Slack rope must not jump off the pulleys of a hand-cranked lift, and each of its four pulleys needs a guard against that. The pulley is 118 mm in diameter and 14 mm wide, and turns on a 12 mm bolt; the rope is 6.4 mm thick and covers half the pulley's rim. The guard is clamped on the bolt between the pulley's mount and a bush flange of 32 mm diameter, whose face lies 13 mm from the pulley's middle plane. It sees no working load, only the push of loose rope, and works in dust and damp. Volume is 6,000 a year.

What matters is the gap to the rim: anywhere wider than 6.4 mm, the rope gets out. The band starts 1.5 mm off the rim on a 24 mm flat, then curves away on each side through 60° at 40 mm radius. Its widest gap is 4.8 mm, or 5.0 mm with the 0.25 mm that the eye can shift on its bolt. A radius of 48 mm would be too close: the gap would be 6.3 mm, and the shift would open it to 6.6 mm and let the rope out. At 16 mm wide it covers the whole 14 mm rim.

Since the load is slight, 2 mm S235 sheet is enough. The blank is a laser-cut T: an eye of 32 mm, matching the bush flange, with a 12.5 mm hole; a 20 mm stem; and the band across its end. The stem is bent once on the brake and the wings are rolled, so there is no weld. Tumbling takes off the burrs that would fray a rope, and zinc keeps rust away.

The model, in FreeCAD:

```python
"""Rope guard, about the bolt's axis: z = 0 is the mount's face, and the pulley's middle plane lies at z = 15."""

import math

import FreeCAD as App
import Part
from FreeCAD import Vector

RACE_W = 21
GUARD_T, GUARD_IN, GUARD_FLAT, GUARD_R, GUARD_ARC, GUARD_STEM, GUARD_RIM, GUARD_EYE = 2, 60.5, 12, 40, 60, 20, 16, (32, 12.5)
BUSH_FLANGE = (32, 2.5)
SEAT = RACE_W / 2 + BUSH_FLANGE[1] + GUARD_T  # from a pulley's middle to its mount
GUARD_REACH = SEAT + GUARD_RIM / 2


def arc_point(radius, angle):
    a = math.radians(angle)
    return Vector(GUARD_FLAT + radius * math.sin(a), GUARD_IN - GUARD_R + radius * math.cos(a), GUARD_REACH - GUARD_RIM)


def extruded(curves, direction):
    wire = Part.Wire([curve.toShape() for curve in curves])
    return Part.Face(wire).extrude(direction)


out = GUARD_IN + GUARD_T
bend = 2 * GUARD_T  # outer radius of the stem's bend


def stem_point(y, z):
    return Vector(-GUARD_STEM / 2, y, z)


def bend_middle(radius):
    d = radius * math.sqrt(0.5)
    return stem_point(out - bend + d, bend - d)


s1 = stem_point(0, 0)
s2 = stem_point(out - bend, 0)
s3 = stem_point(out, bend)
s4 = stem_point(out, GUARD_REACH)
s5 = stem_point(GUARD_IN, GUARD_REACH)
s6 = stem_point(GUARD_IN, bend)
s7 = stem_point(out - bend, GUARD_T)
s8 = stem_point(0, GUARD_T)
stem = extruded(
    [
        Part.LineSegment(s1, s2),
        Part.Arc(s2, bend_middle(bend), s3),
        Part.LineSegment(s3, s4),
        Part.LineSegment(s4, s5),
        Part.LineSegment(s5, s6),
        Part.Arc(s6, bend_middle(bend - GUARD_T), s7),
        Part.LineSegment(s7, s8),
        Part.LineSegment(s8, s1),
    ],
    Vector(GUARD_STEM, 0, 0),
)

# turned so that the cylinder's seam falls inside the stem
eye = Part.makeCylinder(GUARD_EYE[0] / 2, GUARD_T).rotated(Vector(0, 0, 0), Vector(0, 0, 1), 90)

r1 = Vector(0, out, GUARD_REACH - GUARD_RIM)
r2 = arc_point(GUARD_R + GUARD_T, 0)
r3 = arc_point(GUARD_R + GUARD_T, GUARD_ARC)
r4 = arc_point(GUARD_R, GUARD_ARC)
r5 = arc_point(GUARD_R, 0)
r6 = Vector(0, GUARD_IN, GUARD_REACH - GUARD_RIM)
half_rim = extruded(
    [
        Part.LineSegment(r1, r2),
        Part.Arc(r2, arc_point(GUARD_R + GUARD_T, GUARD_ARC / 2), r3),
        Part.LineSegment(r3, r4),
        Part.Arc(r4, arc_point(GUARD_R, GUARD_ARC / 2), r5),
        Part.LineSegment(r5, r6),
        Part.LineSegment(r6, r1),
    ],
    Vector(0, 0, GUARD_RIM),
)
rim = half_rim.fuse(half_rim.mirror(Vector(0, 0, 0), Vector(1, 0, 0))).removeSplitter()

bore = Part.makeCylinder(GUARD_EYE[1] / 2, 2 * GUARD_T, Vector(0, 0, -GUARD_T))

result = stem.fuse(eye).fuse(rim).cut(bore).removeSplitter()
Part.show(result)
```
